At the end of a robot's arm a rotary actuator rolls the claw. Your part joins the two.

Measure from the actuator's output face, forward along the roll axis. The output is a 40 mm disc with four M4 threads, 8 mm deep, on a 30 mm circle. The actuator's fixed case, 62 mm across, ends 3 mm behind that face and must not be touched. Beside the case sits a fixed aiming camera, which the joint must turn past: from 31 mm off the axis outward its body reaches to 2 mm behind the face, and from 34 mm outward its lens reaches to 2 mm ahead of it. The claw's body is a square tube, 50 mm outside with 3 mm walls. It starts 3 mm ahead of the face and has 3.4 mm holes 8 mm ahead of the face, 15 mm either side of the middle, in two opposite walls. A gearmotor inside the tube begins at 26.5 mm. Four thin wires come out of the actuator's centre and need room to turn aside.

The claw with its 8 kg load bends the joint with 23 N m, from any side as it rolls, and the actuator peaks at 28 N m. Outdoor use, 60 a year.

I make this as one milled 6061 block: a 50 mm square flange, level with the tube's outside, and a 43.7 mm plug that enters the tube by 10 mm. The plug's flats carry the roll torque, so its four M3 screws only have to keep the tube on. In the worst roll position, bent cornerwise, 23 N m puts about 460 N on one of them.

Behind, a recess 2 mm deep centres on the output disc and leaves 1 mm to the fixed case. With corners like the tube's, the flange would leave nothing to the aiming camera: they would reach 33.7 mm from the axis, rub on the camera's front when the claw rolls, and pass its lens by only 0.3 mm. So the rear 4 mm of the flange is rounded to 60 mm across, which turns 1 mm inside the camera. The 1 mm left under the tube starts level with the lens's front, so it is rounded too, to 66 mm across, which passes the lens by 1 mm and still covers the tube's inner corners. The tube itself turns 1 mm ahead of the lens. Four M4 screws hold the block, with their heads sunk in 8 mm counterbores over 6 mm of metal. An M4 x 12 then has 6 mm of thread in the output. At 6 kN each and a friction of 0.15 they hold 4 × 6,000 × 0.15 × 0.015 = 54 N m, nearly twice the peak.

An 18 mm bore lets the wires through and still leaves 2 mm of wall to the counterbores. The plug ends at 13 mm, so 13.5 mm stay free before the gearmotor.

The model, in build123d:

```python
"""Claw base. z runs forward along the roll axis, and the actuator's output face is at z = 56."""

import math
from functools import cache
from build123d import *

Y = Vector(0, 1, 0)
Z = Vector(0, 0, 1)
COARSE = {2.5: 0.45, 3: 0.5, 4: 0.7, 5: 0.8, 6: 1.0, 8: 1.25, 10: 1.5}  # ISO 261 pitches
CLEAR = {2.5: 2.9, 3: 3.4, 4: 4.5, 5: 5.5, 6: 6.6}  # ISO 273 clearance holes


def circle_of(d, count, start=0):
    return [(d / 2 * math.cos(a), d / 2 * math.sin(a)) for a in (math.radians(start + 360 * k / count) for k in range(count))]


ROLL_OUTPUT_AT = 56
ROLL_BOLTS = circle_of(30, 4)
CLAW_W, CLAW_WALL, CLAW_FROM, CLAW_TO, CLAW_PLUG = 50, 3, 59, 146, 10
CLAW_SCREWS = [(x, z) for x in (-15, 15) for z in (CLAW_FROM + 5, CLAW_TO - 5)]
UP_FROM = (Align.CENTER, Align.CENTER, Align.MIN)


def at_y(spots, y):
    return [(x, y, z) for x, z in spots]


def at_z(spots, z):
    return [(x, y, z) for x, y in spots]


def rods(points, way, d, length, mode=Mode.ADD):
    with Locations(*[Plane(p, z_dir=way).location for p in points]):
        Cylinder(d / 2, length, align=UP_FROM, mode=mode)


def holes(points, way, d, depth):
    rods(points, way, d, depth, Mode.SUBTRACT)


def disc(d, z0, z1, mode=Mode.ADD):
    rods([(0, 0, z0)], Z, d, z1 - z0, mode)


def bore(d, z0, z1):
    disc(d, z0, z1, Mode.SUBTRACT)


def blind_taps(points, way, d, depth):
    """Threads of that depth, with the core drilled three pitches further."""
    holes(points, way, d, depth)
    holes(points, way, round(d - COARSE[d], 2), depth + 3 * COARSE[d])


def block(xs, ys, zs, r=0, along=Axis.Z, mode=Mode.ADD):
    """A box between limits, its edges along one axis rounded; all edges if along is None."""
    box = Solid.make_box(xs[1] - xs[0], ys[1] - ys[0], zs[1] - zs[0], Plane((xs[0], ys[0], zs[0])))
    add(box.fillet(r, box.edges().filter_by(along) if along else box.edges()) if r else box, mode=mode)


def span(size, middle=0):
    return middle - size / 2, middle + size / 2


def claw_plug(z0, z1):
    """The end of a block that enters the claw's square tube, with the threads for the tube's screws."""
    size = CLAW_W - 2 * CLAW_WALL - 0.3
    block(span(size), span(size), (z0, z1), 3)
    for s in (-1, 1):
        blind_taps(at_y([p for p in CLAW_SCREWS if z0 < p[1] < z1], s * size / 2), Y * -s, 3, 6)


@cache
def make_claw_base():
    with BuildPart() as base:
        disc(60, ROLL_OUTPUT_AT - 2, CLAW_FROM - 1)  # turns inside the aiming camera
        disc(66, CLAW_FROM - 1, CLAW_FROM)  # passes the camera's lens and covers the tube's inner corners
        block(span(CLAW_W), span(CLAW_W), (ROLL_OUTPUT_AT - 2, CLAW_FROM), mode=Mode.INTERSECT)
        claw_plug(CLAW_FROM, CLAW_FROM + CLAW_PLUG)
        bore(40.04, ROLL_OUTPUT_AT - 2, ROLL_OUTPUT_AT)
        bore(18, ROLL_OUTPUT_AT, CLAW_FROM + CLAW_PLUG)
        holes(at_z(ROLL_BOLTS, ROLL_OUTPUT_AT), Z, CLEAR[4], 20)
        holes(at_z(ROLL_BOLTS, ROLL_OUTPUT_AT + 6), Z, 8, 20)
    return base.part


result = make_claw_base()
```
